Please design the end stop that keeps a 3D printer's head from running off its guide rail. Normally the head turns back about 3 mm earlier; after a fault its motor can push with 47 N.

From the beam's centre line, in mm (x forward, y along the beam): the rail is 12 wide and 8 high, stands on the beam's front face at x 10, and ends at y 127.5. The rail's sides are waisted, and the ball block that rides on it has matching ridges, which reach 1 mm inward about 5 above the beam's face. Elsewhere the block clears a 12 x 8 section by only 0.03. The beam offers an M3 thread at y 136.8 through a 4.5 wall. From y 140.5 on, a housing leaves room only up to x 18.6.

The stop is visible and used indoors. We need 300,000 a year.

The stop only has to fill the waist that the rail leaves for the ball block. A plain 12 x 8 mm section, as wide and high as the rail, does that: the block's ridges meet its end face. It starts 0.1 mm beyond the rail and ends at y 141.5, still 0.6 mm clear of the housing.

47 N is little for PC-ABS, and the part shows, so I mould it in the colour of the covers, with a straight pull and 1° of draft. A pocket from behind leaves an end wall of 1.7 mm and sides of 1.8 mm. The ridges press on these sides, and no thick lump remains there to sink.

An M3 x 8 screw sits in a counterbore on a 3.5 mm floor. Its remaining 4.5 mm just fills the thread in the beam's wall, and its head stays below the front face.

The model, in FreeCAD:

```python
"""X stop."""

import math
import FreeCAD as App
import Part
from FreeCAD import Vector

CLEAR = {2: 2.4, 2.5: 2.9, 3: 3.4, 4: 4.5}
RAIL_H = 8
BEAM_W = 20
X_RAIL = (-130, 127.5)
X_STOP_SCREW = 136.8
FRONT = Vector(1, 0, 0)
DRAFT = math.tan(math.radians(1))


def rect(x, y0, y1, z0, z1, r=0):
    """A rectangle between two pairs of edges, at height x, with corners of radius r."""
    if not r:
        corners = [Vector(x, y0, z0), Vector(x, y1, z0), Vector(x, y1, z1), Vector(x, y0, z1)]
        return Part.makePolygon(corners + corners[:1])
    centres = [(y0 + r, z0 + r), (y1 - r, z0 + r), (y1 - r, z1 - r), (y0 + r, z1 - r)]
    turns = []
    for k, (y, z) in enumerate(centres):
        angles = [math.radians(180 + 90 * k + a) for a in (0, 45, 90)]
        turns.append([Vector(x, y + r * math.cos(a), z + r * math.sin(a)) for a in angles])
    edges = []
    for turn, following in zip(turns, turns[1:] + turns[:1]):
        edges.append(Part.Arc(*turn).toShape())
        edges.append(Part.LineSegment(turn[2], following[0]).toShape())
    return Part.Wire(edges)


def prism(start, end, y0, y1, z0, z1, r=0):
    """A rectangle extruded along x from start to end; it narrows by the draft."""
    d = abs(end - start) * DRAFT
    bottom = rect(start, y0, y1, z0, z1, r)
    top = rect(end, y0 + d, y1 - d, z0 + d, z1 - d, r - d if r else 0)
    return Part.makeLoft([bottom, top], True, True)


base = BEAM_W / 2
top = base + RAIL_H
seat = base + 3.5

stop = prism(base, top, X_RAIL[1] + 0.1, 141.5, -6, 6, 0.6)
stop = stop.cut(prism(base, base + 6, X_RAIL[1] + 1.8, 132, -4.2, 4.2))
stop = stop.cut(Part.makeCone(6.3 / 2 - (top - seat) * DRAFT, 6.3 / 2, top - seat, Vector(seat, X_STOP_SCREW, 0), FRONT))
stop = stop.cut(Part.makeCylinder(CLEAR[3] / 2, seat - base, Vector(base, X_STOP_SCREW, 0), FRONT))

result = stop
Part.show(result)
```
